The sheet-metal cover of an underwater crawler has a low rail round its roof, which carries cables and instruments. This part is the rail's front or rear end.

Requirements, measured from the roof's surface and the middle of the machine:
- Stand on the flat roof between two side rails whose inner faces are 314 mm either side of the middle.
- Carry a 56 mm wide, 12 mm thick instrument shelf, its top 103 mm above the roof. The heaviest instrument is a 0.5 kg camera.
- Hold a 7 mm cable 98 mm above the roof with 4.8 mm ties at -157, 52 and 262 mm.
- Let water run through when the machine is lifted out. The roof has a 20 mm hole in each corner inside the rail, which drains what the rail holds back.
- Fit either end of the roof.
- Survive fresh water and knocks from hoses.
- 40 a year.

The shelf's top sets the height: 103 mm plus 5 for the weld gives 108. The length is the full 628 mm between the side rails. A flat 3 mm S235 strip is enough for a 0.5 kg camera, and it welds to the cover and side rails before painting.

Six rounded triangles, cut by the laser at 105 mm pitch, let water through and take out weight. They point down and up in turn, which leaves slanting webs about 60 mm wide between them, so the strip works as a truss. The bottom bar is at least 19 mm high and the top bar 25. The last 19 mm of water can't pass the bottom bar and leaves by the holes in the roof's corners, so these must stay open.

The three triangles that point up are centred on the tie positions. Their tips end 73 mm above the roof, so a tie passes through the tip and round 35 mm of bar, and can't slide along. The 9 mm corner radii spare the ties.

CAD program (CadQuery, mm):

```python
"""Cross rail."""

import cadquery as cq

RAIL_T, RAIL_H, RAIL_HALF = 3, 108, 317
TRIANGLE, TRIANGLE_CORNER, TRIANGLES, TRIANGLE_Z, TRIANGLE_SHIFT = 42, 9, 6, 51, 11
length = 2 * (RAIL_HALF - RAIL_T)
first = -1

triangle = (
    cq.Workplane("XY")
    .polygon(3, 2 * TRIANGLE)
    .extrude(RAIL_T)
    .edges("|Z")
    .fillet(TRIANGLE_CORNER)
)

strip = cq.Workplane("XY").box(length, RAIL_H, RAIL_T, centered=(True, False, False))
for k in range(TRIANGLES):
    up = first * (-1) ** k
    x = (k + 0.5 - TRIANGLES / 2) * length / TRIANGLES
    strip = strip.cut(
        triangle.rotate((0, 0, 0), (0, 0, 1), 90 * up)
        .translate((x, TRIANGLE_Z - TRIANGLE_SHIFT * up, 0))
    )

result = strip
```
